We need the link between a robot's roll joint and its wrist, 500 a year.

The two faces that it joins are 257 mm apart on one axis. Both have a 66 mm centring bore at least 5 mm deep, M5 threads on an 85 mm circle, and a 4 mm clocking pin at radius 41 mm that stands out 5 mm. The rear face is 97 mm across and has twelve threads, the first 15° from the pin. The wrist's face is about 95 mm across and has eight, the first 22.5° from its pin. Both sides are closed behind the threads, so screws 20 mm long go in from the link's side, and a key must reach them.

Four cables run through the middle and twist by 180° each way. Their plugs, 11 × 20 mm, are pulled through as well. At the rear the link sees up to 360 N·m of bending and 98 N·m of torsion, reversing. Every gram counts out there. Coolant splashes it, so both joints are bedded in liquid sealant.

Bending sets the section. The tube is thinnest 32 mm ahead of the rear face, 70 mm outside and 58 mm inside, and 360 N·m gives 20 MPa there. Cast A356 endures about 60 MPa, and torsion adds only 3 MPa. Toward the wrist the outside widens to 74 mm. The open bore leaves the cables free to twist.

Cut from solid bar, over three quarters of the metal would become chips, so the tube is sand cast, then bored and turned at its ends.

Each end has a 9 mm flange and a 65.96 mm spigot, 4 mm long. The screws enter from the tube's side, so behind each hole lies a milled pocket: twelve of 16 mm width at the rear, eight of 24 mm at the wrist. At 31 and 44 mm length they admit a 20 mm screw with its head. The metal left between them forms ribs that carry the load into the flanges. The pockets' floors stay outside the tube's own wall. Holes of 4.2 mm slip over the pins.

CAD program (CadQuery, mm):

```python
"""Forearm tube, about Z: its rear face lies on z = 0, the wrist's on z = 257, and the pins on the +y side."""

import cadquery as cq

LEAD = 0.5  # lead-in chamfer of seats and spigots
PILOT_PLAY = 0.04  # off the diameter of a spigot
CLEAR = {3: 3.4, 4: 4.5, 5: 5.5, 6: 6.6, 8: 9, 10: 11, 14: 15.5}
POINT = 0.3  # height of a drill's point, in diameters

FLANGE_D = 97
TUBE_SPIGOT, TUBE_BORE, TUBE_FLANGE, TUBE_LENGTH = (66, 4), 58, 9, 257
TUBE_D, TUBE_CONE, TUBE_END_D = (70, 74), (23, 36), 95  # at the root and at the wrist
TUBE_RIBS, TUBE_DOWEL = (12, 8), (0, 41)
SCREW_CIRCLE = 85
DOWEL_D, DOWEL_DEPTH = 4.2, 6
POCKET_WIDTH, POCKET_FLOOR, POCKET_CORNER, ROOT_CORNER = (16, 24), (35.6, 37.4), 5.5, 3.5


def tube_profile():
    """Half the section of the tube, from (diameter, z) pairs."""
    (root, end), (root_cone, end_cone) = TUBE_D, TUBE_CONE
    spigot, lip = TUBE_SPIGOT[0] - PILOT_PLAY, TUBE_SPIGOT[1]
    steps = [
        (TUBE_BORE, -lip),
        (spigot - 2 * LEAD, -lip),
        (spigot, -lip + LEAD),
        (spigot, 0),
        (FLANGE_D, 0),
        (FLANGE_D, TUBE_FLANGE),
        (root, TUBE_FLANGE + root_cone),
        (end, TUBE_LENGTH - TUBE_FLANGE - end_cone),
        (TUBE_END_D, TUBE_LENGTH - TUBE_FLANGE),
        (TUBE_END_D, TUBE_LENGTH),
        (spigot, TUBE_LENGTH),
        (spigot, TUBE_LENGTH + lip - LEAD),
        (spigot - 2 * LEAD, TUBE_LENGTH + lip),
        (TUBE_BORE, TUBE_LENGTH + lip),
    ]
    return [(d / 2, z) for d, z in steps]


def tube_pocket(end):
    """A screw pocket between two ribs, on the near side of the tube."""
    seat, way = ((TUBE_FLANGE, 1), (TUBE_LENGTH - TUBE_FLANGE, -1))[end]
    length = TUBE_CONE[end] + 8
    return (
        cq.Workplane("XZ", origin=(0, -POCKET_FLOOR[end], 0))
        .center(0, seat + way * length / 2)
        .rect(POCKET_WIDTH[end], length)
        .extrude(15)
        .edges("|Y")
        .fillet((ROOT_CORNER, POCKET_CORNER)[end])
    )


tube = cq.Workplane("XZ").polyline(tube_profile()).close().revolve(360, (0, 0), (0, 1))

for end, count in enumerate(TUBE_RIBS):
    pocket = tube_pocket(end)
    for k in range(count):
        tube = tube.cut(pocket.rotate((0, 0, 0), (0, 0, 1), 360 * (k + 0.5) / count))

for z, way, count in ((0, 1, TUBE_RIBS[0]), (TUBE_LENGTH, -1, TUBE_RIBS[1])):
    screws = (
        cq.Workplane("XY", origin=(0, 0, z))
        .polarArray(SCREW_CIRCLE / 2, 180 / count, 360, count)
        .circle(CLEAR[5] / 2)
        .extrude(way * (TUBE_FLANGE + 0.01))
    )
    tube = tube.cut(screws)

# the pins only clock it
dowel = (
    cq.Workplane("XZ", origin=(*TUBE_DOWEL, 0))
    .polyline([(0, 0), (DOWEL_D / 2, 0), (DOWEL_D / 2, DOWEL_DEPTH), (0, DOWEL_DEPTH + POINT * DOWEL_D)])
    .close()
    .revolve(360, (0, 0), (0, 1))
)
tube = tube.cut(dowel).cut(dowel.mirror("XY").translate((0, 0, TUBE_LENGTH)))

result = tube
```
